The thumb's air actuator needs a flexible base on the back of the thumb. Lengths run along the base from the actuator's first anchor, positive toward the thumb's tip.

Anchors 16.2 mm wide sit at 0, 21.5, 43 and 64.5 mm. The caps on the end ones reach to -11 and 75.5 mm. Each anchor keeps 8 mm of the base straight, and the three gaps between them rest at a bend of 22.5° and close to 35°. The glove's back panel laps the base up to 8 mm, and is 30 mm wide at that edge. From 31.5 mm on, a thumb pocket 29 mm wide over its outside is sewn round the edge, with a 3 mm bite.

The actuator pulls the base lengthwise with 34 N. It is worn next to the skin, and has to flex at every stroke for a year. 30,000 a year.

This is the hinge as well as the base, so it has to be cloth. I use a grey-faced neoprene laminate, 2 mm thick, cut with a steel-rule die.

It is one unbroken strip from -13 to 81.5 mm, so no seam lies in the path of the 34 N. The narrowest place between the end anchors is about 26.5 mm wide, at the first one, and the stress there is 34 / (26.5 × 2) = 0.6 MPa.

The outline follows its neighbours. It is 17 mm wide at the root, 30 mm where the panel ends, and 29 mm along the pocket, with a rounded tip. Beside the anchors under the pocket that leaves more than 4 mm of cloth, enough for the 3 mm bite. The tip runs 6 mm past the cap for the same seam.

Each 13.5 mm gap rests at a radius of 34 mm, an easy bend for cloth of this thickness.

CAD program (CadQuery, mm):

```python
"""Thumb tab."""

import math
import cadquery as cq

FLEX, BEND_ANGLE = 13.5, 22.5  # of the thumb's bellows
HOLDER_LENGTH = 8
CAP_LENGTH = 15
CAP_END = CAP_LENGTH - HOLDER_LENGTH / 2
PANEL_T = 2
POCKET_T = 1.5
LAP_END = 8  # the panel lies over each tab from its root up to here
TIP_LIP = 6  # cloth beyond the tip cap
ROOT_W, TAB_W = 17, 23  # of a tab at its root and on the back of the hand
POCKET = dict(free=3, web=(LAP_END, 15), mouth=31.5, height=17, radius=13)

# The middles of the inlet cap, holders and tip cap along the flat tab; 0 is the one behind the knuckle.
pitch = HOLDER_LENGTH + FLEX
stations = [k * pitch for k in range(POCKET["free"] + 1)]
root, tip = stations[0] - CAP_END - 2, stations[-1] + CAP_END + TIP_LIP
tab_bends = [x + HOLDER_LENGTH / 2 for x in stations[:-1]]


def folded(x, y=0, z=0):
    """Where the point x, y, z of the flat cloth lies once it is bent."""
    radius = FLEX / math.radians(BEND_ANGLE)
    place = cq.Location((0, 0, 0))
    for bx in tab_bends:
        run = min(x - bx, FLEX)
        if run > 0:
            turn = cq.Location((0, 0, 0), (0, 1, 0), -math.degrees(run / radius))
            place = place * cq.Location((bx, 0, radius)) * turn * cq.Location((-run - bx, 0, -radius))
    return cq.Vector((place * cq.Location((x, y, z))).toTuple()[0])


def make_pocket_place():
    """On the tab: the pocket's crown runs along x down to the tab's tip, the room for the finger lies toward -z."""
    corner, end = (folded(x, z=PANEL_T / 2) for x in (POCKET["mouth"], tip - 1))
    lean = cq.Matrix()
    lean.rotateY(math.asin(POCKET["height"] / (end - corner).Length))
    along = (end - corner).normalized().transform(lean)
    return cq.Plane(origin=end, xDir=along, normal=along.cross(cq.Vector(0, 1, 0)))


pocket_place = make_pocket_place()


def tab_half_width(x):
    """The tab is cut to the pocket's outline; behind it, it meets its neighbours at the web, and narrows to its root."""
    radius, mouth = POCKET["radius"] + POCKET_T, POCKET["mouth"]
    if x < mouth:
        rise = lambda a, b: (1 - math.cos(math.pi * min(max((x - a) / (b - a), 0), 1))) / 2
        at, web = POCKET["web"]
        return ROOT_W / 2 + (TAB_W - ROOT_W) / 2 * rise(root, root + CAP_END) + (web - TAB_W / 2) * rise(-at, at) + (radius - web) * rise(at, mouth)
    depth = max(POCKET_T - pocket_place.toLocalCoords(folded(x, z=PANEL_T / 2)).z, 0)
    return math.sqrt(depth * (2 * radius - depth)) if depth < radius else radius


def traced(curve, step=1.0):
    count = round(curve.Length() / step)
    return [(p.x, p.y) for p in curve.positions([k / count for k in range(count + 1)])]


def tab_edge():
    """The tab's edge in the flat, from its root on the thumb's side round the tip to the other."""
    spots = [root + (tip - 1.5 - root) * math.sin(k * math.pi / 72) for k in range(33)] + [tip - 1.5]
    out, back = ([cq.Vector(x, side * tab_half_width(x), 0) for x in spots] for side in (1, -1))
    return cq.Edge.makeSpline([*out, cq.Vector(tip, 0, 0), *back[::-1]])


def cloth_sections(outline, thickness):
    """Cross sections of the bent tab, zone by zone: the flats and the bends between them."""
    reach = [x for x, y in outline]
    lines = [min(reach) + 0.02, *[x + run for x in tab_bends for run in (0, FLEX)], max(reach) - 0.02]

    def section(x0):
        ys = []
        for (ax, ay), (bx, by) in zip(outline, outline[1:] + outline[:1]):
            p, q = ax - x0, bx - x0
            if (p < 0) != (q < 0):
                ys.append(ay + (by - ay) * p / (p - q))
        near, far = min(ys), max(ys)
        h = thickness / 2
        return [folded(x0, y, z) for y, z in ((near, -h), (far, -h), (far, h), (near, h))]

    def between(a, b):
        """Sections from line a up to b, close enough for both edges."""
        p, q = section(a), section(b)
        if max((u - v).Length for u, v in zip(p, q)) < 2 or abs(b - a) < 0.01:
            return [p]
        middle = (a + b) / 2
        return between(a, middle) + between(middle, b)

    return [between(a, b) + [section(b)] for a, b in zip(lines, lines[1:])]


def skinned(zones):
    """A solid through zones of cross sections: a spline along each corner, ruled faces between them."""
    faces = [cq.Face.makeFromWires(cq.Wire.makePolygon(section, close=True)) for section in (zones[0][0], zones[-1][-1])]
    for zone in zones:
        run = [0.0]
        for p, q in zip(zone, zone[1:]):
            run.append(run[-1] + max((u - v).Length for u, v in zip(p, q)))
        rails = [cq.Edge.makeSpline(list(corner), parameters=run) for corner in zip(*zone)]
        faces += [cq.Face.makeRuledSurface(a, b) for a, b in zip(rails, rails[1:] + rails[:1])]
    return cq.Solid.makeSolid(cq.Shell.makeShell(faces)).fix()


result = cq.Workplane(obj=skinned(cloth_sections(traced(tab_edge(), 0.5), PANEL_T)))
```
